A cinema camera hangs under a robot's flange, and this plate connects the two. Measure from the flange axis towards the camera's back.

Above is a square adapter, 76 mm wide, 14 mm thick and centred on the axis. Seven M6 screws on a 50 mm circle come up from below through plate and adapter into the flange. They take seven of eight places 45° apart; the eighth, in front, holds a dowel that ends inside the adapter. The camera's flat top is 98 mm wide and runs from 56 to 158, with 1/4-20 threads, 10 mm deep, at 85 and 135. Its lens points forward under the flange, and the barrel rises to 7 mm below the level of the camera's top. A matte box stands higher than that, from 62 mm in front of the axis.

Camera, lens and accessories weigh 5.4 kg, with their centre about 80 mm below the plate, and are swung in every direction. Sixty a year, used indoors.

The flange screws need room for their heads above the lens, while the camera wants a stiff seat. So the plate has two thicknesses, milled from 6061: 7 mm under the flange and 15 mm over the camera. The M6 heads are 6 mm high and end 2 mm above the camera's level.

The step lies at 46 mm, only 8 mm past the adapter's edge, so the thin part is backed by the adapter almost everywhere. With the lens pointing straight up or down, the camera's moment about the thin section is 5.4 × 9.81 × 0.092 = 4.9 N m. On 76 × 7 mm that makes 8 MPa.

The plate is 76 mm wide, like the adapter, and 195 mm long. It starts 38 mm in front of the axis, clear of the matte box, and ends at 157. The camera screws are sunk 7 mm. That leaves 8 mm under their heads, so a 16 mm screw goes 8 mm into the camera and doesn't bottom.

The model, in FreeCAD:

```python
"""Camera plate. z runs down the flange axis from 115 mm above the flange's face. The flange sits 8 mm deep in the adapter, so the plate's top is at z = 121; x runs towards the camera's back.
Sizes named X are measured along z, and those named Z along x, positive to the front."""

import math
import FreeCAD as App
import Part
from FreeCAD import Vector

CLEAR = {6: 6.6, 6.35: 7}
FLANGE_PCD = 50
ADAPTER, ADAPTER_X, CAMERA_PLATE_Z, CAMERA_PLATE_W, CAMERA_PLATE_STEP = 76, (107, 121), (-157, 38), 76, 128
CAMERA_X = (136, 304)
CAMERA_SCREWS_Z = (-135, -85)


def ring(pcd, count, start=0):
    """Places on a bolt circle."""
    angles = [math.radians(start + 360 * k / count) for k in range(count)]
    return [Vector(pcd / 2 * math.cos(a), pcd / 2 * math.sin(a), 0) for a in angles]


def holes(places, d, depth):
    """Cylinders that enter the plate at its top and run along +z."""
    return [Part.makeCylinder(d / 2, depth, place + Vector(0, 0, ADAPTER_X[1])) for place in places]


FLANGE_DOWEL, *FLANGE_PLACES = ring(FLANGE_PCD, 8, 180)
MOUNT_CORNER, CAMERA_SINK, CAMERA_PLATE_SHOULDER = 5, 7, ADAPTER / 2 + 8
CAMERA_PLACES = [Vector(-z, 0, 0) for z in CAMERA_SCREWS_Z]
CAMERA_PLATE_HOLES = (holes(FLANGE_PLACES, CLEAR[6], CAMERA_PLATE_STEP - ADAPTER_X[1] + 1)
                      + holes(CAMERA_PLACES, 11, CAMERA_SINK) + holes(CAMERA_PLACES, CLEAR[6.35], CAMERA_X[0] - ADAPTER_X[1] + 1))

back, front = CAMERA_PLATE_Z
thickness = CAMERA_X[0] - ADAPTER_X[1]
plate = Part.makeBox(front - back, CAMERA_PLATE_W, thickness, Vector(-front, -CAMERA_PLATE_W / 2, ADAPTER_X[1]))
corners = [e for e in plate.Edges if abs(e.BoundBox.ZLength - thickness) < 0.01]
plate = plate.makeFillet(MOUNT_CORNER, corners)

step = Part.makeBox(CAMERA_PLATE_SHOULDER + front, CAMERA_PLATE_W, CAMERA_X[0] - CAMERA_PLATE_STEP,
                    Vector(-front, -CAMERA_PLATE_W / 2, CAMERA_PLATE_STEP))
plate = plate.cut(step)
for hole in CAMERA_PLATE_HOLES:
    plate = plate.cut(hole)

result = plate.removeSplitter()
Part.show(result)
```
